A steel pallet carries packs of sheet, 3000 x 1500, up to 3 t. Six cross slats, 590 apart, form its top.

Datum: the pallet's middle, x across it.
- Each slat lies on four long tubes, 50 wide, at x = ±270 and ±790
- With its ends closed by 3 mm caps it must finish level with the outer tubes, at x = ±815
- Loading pins 50 thick pass up through the pallet; the nearest comes within 45 of a slat's centreline
- Every millimetre of height is lost to the storage shelf above
- Yearly quantity: 1440

Low and wide is what the shelf and the sheets want, so the slat is a flat box tube, 60 x 20 with a wall of 2, laid on its broad side. Its edge stays 15 clear of the nearest pin.

An inner slat carries 590 of the pack's 3000 mm, which is 5.8 kN over 1500, or 3.9 N/mm. Between supports 540 apart the moment is about 3.9 x 540² / 10 = 114 N m. With a section modulus near 2000 mm³ that gives 57 MPa, a quarter of mild steel's yield. S355 would gain nothing.

The only work is a square saw cut at 1624. With both caps it comes to the 1630 of the pallet's width. It has no holes, since it is welded straight onto the tubes.

CAD program (OpenSCAD, mm):

```openscad
// Pallet slat.

$fn = 96;

eps = 0.01;

CAP = 3;
PALLET_HALF = 815;
SLAT_TUBE = [60, 20, 2];

module rectangle_rounded(width, height, radius) {
    offset(r = radius)
        square([width - 2 * radius, height - 2 * radius], center = true);
}

// Cold-formed box section, EN 10219.
module tube(section, length) {
    width = section[0];
    height = section[1];
    wall = section[2];

    rotate([90, 0, 90])
        difference() {
            linear_extrude(height = length, center = true)
                rectangle_rounded(width, height, 2 * wall);
            linear_extrude(height = length + 2 * eps, center = true)
                rectangle_rounded(width - 2 * wall, height - 2 * wall, wall);
        }
}

tube(SLAT_TUBE, 2 * (PALLET_HALF - CAP));
```
